On top of the pump a pointer shows the swash angle, and it needs a scale to point at. The scale should have a mark every 5°, up to 15° on either side of the line that runs forward from the pointer's axis. That axis is the datum.

- The pointer is 16 mm long. Its underside turns 2.5 mm above the pad on the housing.
- Its spindle comes up through the pad with an 8 mm stub. Below the stub, flush with the pad, is a 16 mm collar, and the dial must hold it down. Case oil lifts it with 0.4 N/mm² x 113 mm² = 45 N.
- The pad has four M4 threads, 16 mm ahead of and behind the axis and 25 mm to each side.
- The flat pad reaches 26.5 mm ahead, 23.5 mm behind and about 40 mm to each side.

Pumps stand in press shops and steel mills, among oil and dust, and the marks must stay readable when wiped. 1,200 a year.

This is a scale and a retaining plate in one. Laser-cut stainless 304 suits both: the same laser cuts the outline and engraves the marks, no tool is needed, and there is no paint to wear off.

- **2 mm thick.** The pointer turns 0.5 mm above it. Taken as a strip across the screws, with 37 mm of width left beside the hole, it sees 45 N x 50 mm / 4 / 24.7 mm³ = 23 MPa from the collar.
- **Centre hole of 9 mm.** It clears the turning stub by 0.5 mm all round and covers the collar by 3.5 mm.
- **Seven marks, 0.2 mm wide and 0.3 mm deep.** They start 0.4 mm beyond the pointer's tip, so it never hides them. There they stand 1.4 mm apart. Being cut into the steel, they survive wiping.
- **Outline 46 x 64 mm with 4 mm corners.** It takes in the marks, which end at 21.6 mm, and the four 4.5 mm screw holes, and it stays within the pad.

The model, in build123d:

```python
"""Dial."""

from math import cos, radians, sin
from build123d import *

SIDES = (-1, 1)
EDGE = 0.5
SWASH = 15
DIAL_L = 46
DIAL_W = 64
DIAL_T = 2
POINTER_L = 16
DIAL_SCREWS = [(a * 16, b * 25) for a in SIDES for b in SIDES]
STUB_D = 8


def polar(r, angle):
    return r * cos(radians(angle)), r * sin(radians(angle))


TICKS = [(polar(POINTER_L + 0.5, 180 + a), polar(POINTER_L + 5.5, 180 + a)) for a in range(-SWASH, SWASH + 1, 5)]

with BuildPart() as dial:
    with BuildSketch():
        RectangleRounded(DIAL_L, DIAL_W, 4)
        Circle(STUB_D / 2 + EDGE, mode=Mode.SUBTRACT)
        with Locations(*DIAL_SCREWS):
            Circle(4.5 / 2, mode=Mode.SUBTRACT)
    extrude(amount=DIAL_T)
    with BuildSketch(Plane.XY.offset(DIAL_T)):
        for inner, outer in TICKS:
            SlotCenterPoint((Vector(inner) + Vector(outer)) / 2, outer, 0.2)
    extrude(amount=-0.3, mode=Mode.SUBTRACT)

result = dial.part
```
